On each side of a drone one straight member joins the front and rear feet and carries the skid's two end pieces. From its middle, the feet grip it at ±144 mm in 18.26 mm bores, in fittings 28 mm across. Separate joint pieces, which can be made to suit, take over at ±186 mm. On rough ground a skid tip 454 mm from the middle may bear a quarter of the loaded weight, 90 N. The skid meets wet grass and grit, and 160 of these members are needed a year.

A straight member with bonded fittings needs no machining along its length, so it is a sawn tube, 372 mm long and painted.

The outside is 18 mm, which leaves 0.13 mm all round for glue in the feet's bores. Glue on paint holds only as well as the paint, so bands 28 mm wide at ±144 mm and the tube's bore are masked before painting, and any edge left bare beside a foot is touched up after bonding. The worst bending comes from the skid tip, at the outer edge of a foot: 90 N x 296 mm = 26.6 N m. An 18 x 1 mm tube has a section modulus of 215 mm³, so the stress is 124 MPa. In 7075-T6 that leaves a factor of about four for knocks, and the tube weighs only 56 g.

The ends are cut square and left open, so that the joint pieces can plug into the 16 mm bore. There are no cross holes to weaken the thin wall.

CAD program (OpenSCAD, mm):

```openscad
// Skid middle. The tube lies along Z from z = 0; the middle that the brief measures from is at z = 186.

$fn = 96;

SKID_D = 18;
SKID_WALL = 1;
SKID_JOINT = 190;
FERRULE_RING = 8;

module tube(d, wall, length) {
    linear_extrude(height = length)
        difference() {
            circle(d = d);
            circle(d = d - 2 * wall);
        }
}

SKID_MIDDLE_L = 2 * SKID_JOINT - FERRULE_RING;

tube(SKID_D, SKID_WALL, SKID_MIDDLE_L);
```
